Each jaw of a bag gripper has a shaft that swings its fork. Two of these parts carry the shaft's ends under a flat carriage plate. Positions are from the jaw's middle, along the shaft.

- Bearing 6004 (20 x 42 x 12), its centre 30 mm below the carriage
- The shaft is 25 mm thick up to a shoulder at 166 mm, and 20 mm beyond it
- The bearing must be held endways without extra rings
- The carriage ends at 190 mm, and a swinging lever starts at 193 mm
- The carriage has two 9 mm holes at 177.5 mm, 31 mm to each side of the shaft, with access from above
- A full bag is 205 mm thick; its top comes to 16 mm below the shaft's axis, and its side to 30 mm beside that axis
- Load 1 kN on each bearing, mostly square to the shaft and parallel to the carriage
- 600 a year

The block has to fit between the shaft's shoulder and the lever, so it is 25 mm thick and lies from 165 to 190 mm. It is 60 mm high, which puts the bearing in the middle. It is 80 mm wide, to take both screws beside the bearing. So it hangs 14 mm below a full bag's top and reaches 10 mm in over the bag's side. There it would touch only an edge rounded to less than 41 mm, and a filled bag of this thickness is rounded to about twice that. A squarer bag would rub on the block.

A 42 mm seat, 13 mm deep, opens toward the jaw's middle. The bearing lies against its floor, and the shaft's shoulder holds it from the other side, so no circlip is needed. A 37 mm hole goes on through the rest and lets the shaft pass.

Two M8 threads in the top face take screws through the carriage, with 8 mm of metal between their drilled holes and the seat. The 1 kN acts 30 mm below that face, and across 62 mm pulls one screw with about 0.5 kN.

I saw the block from 6061-T6 bar and mill the seat.

CAD program (build123d, mm):

```python
"""Pillow block. The bearing goes in from +Z; the face at +Y is screwed to the carriage.

The origin lies on the shaft's axis, in the face 165 mm from the jaw's middle; +Z looks toward that middle."""

import math
from typing import NamedTuple
from build123d import *

class Bearing(NamedTuple):
    bore: float
    outer: float
    width: float


PITCH = {3: 0.5, 4: 0.7, 5: 0.8, 6: 1, 8: 1.25, 10: 1.5, 12: 1.75, 16: 2, 20: 2.5, 24: 3}
TAP_DRILL = {3: 2.5, 4: 3.3, 5: 4.2, 6: 5, 8: 6.8, 10: 8.5, 12: 10.2, 16: 14, 20: 17.5, 24: 21}
THREAD_DEPTH = {3: 8, 4: 9, 5: 11, 6: 13, 8: 17, 10: 20, 12: 24, 16: 28}
DRILL_POINT = 140
LEAD_IN = 1
PILLOW_WIDE, PILLOW_HIGH, PILLOW_THICK, PILLOW_SCREWS, B6004 = 80, 60, 25, (-31, 31), Bearing(20, 42, 12)
FAR = (0, 1, 0)
FRONT = (1, 0, 0)
CEILING = (Align.CENTER, Align.CENTER, Align.MAX)


def facing(way, x=0, y=0, z=0):
    """A place on a face that looks that way."""
    return Location(Plane((x, y, z), x_dir=FAR if way[0] else FRONT, z_dir=way))


def turned(profile):
    """A solid of revolution about Z from (radius, height) or (radius, height, fillet)."""
    with BuildPart() as part:
        with BuildSketch(Plane.XZ) as section:
            Polygon(*[p[:2] for p in profile], align=None)
            for p in profile:
                if len(p) > 2:
                    fillet(section.vertices().sort_by_distance((p[0], p[1], 0))[0], p[2])
        revolve(axis=Axis.Z)
    return part.part


def point_height(d):
    return d / 2 / math.tan(math.radians(DRILL_POINT / 2))


def through(d, depth):
    Cylinder(d / 2, depth, align=CEILING, mode=Mode.SUBTRACT)


def tapped(size, depth=None):
    """A blind thread, drilled three pitches deeper."""
    depth, core = depth or THREAD_DEPTH[size], TAP_DRILL[size]
    deep = depth + 3 * PITCH[size]
    add(turned([(0, 0), (size / 2, 0), (size / 2, -depth), (core / 2, -depth), (core / 2, -deep), (0, -deep - point_height(core))]), mode=Mode.SUBTRACT)


def bored(d, depth, lead=LEAD_IN):
    """A seat with a lead-in."""
    add(turned([(0, 0), (d / 2 + lead, 0), (d / 2, -lead), (d / 2, -depth), (0, -depth)]), mode=Mode.SUBTRACT)


with BuildPart() as pillow:
    Box(PILLOW_WIDE, PILLOW_HIGH, PILLOW_THICK, align=CEILING)
    bored(B6004.outer, B6004.width + 1)
    through(B6004.outer - 5, PILLOW_THICK)
    with Locations(*[facing(FAR, x, PILLOW_HIGH / 2, -PILLOW_THICK / 2) for x in PILLOW_SCREWS]):
        tapped(8)

result = pillow.part
```
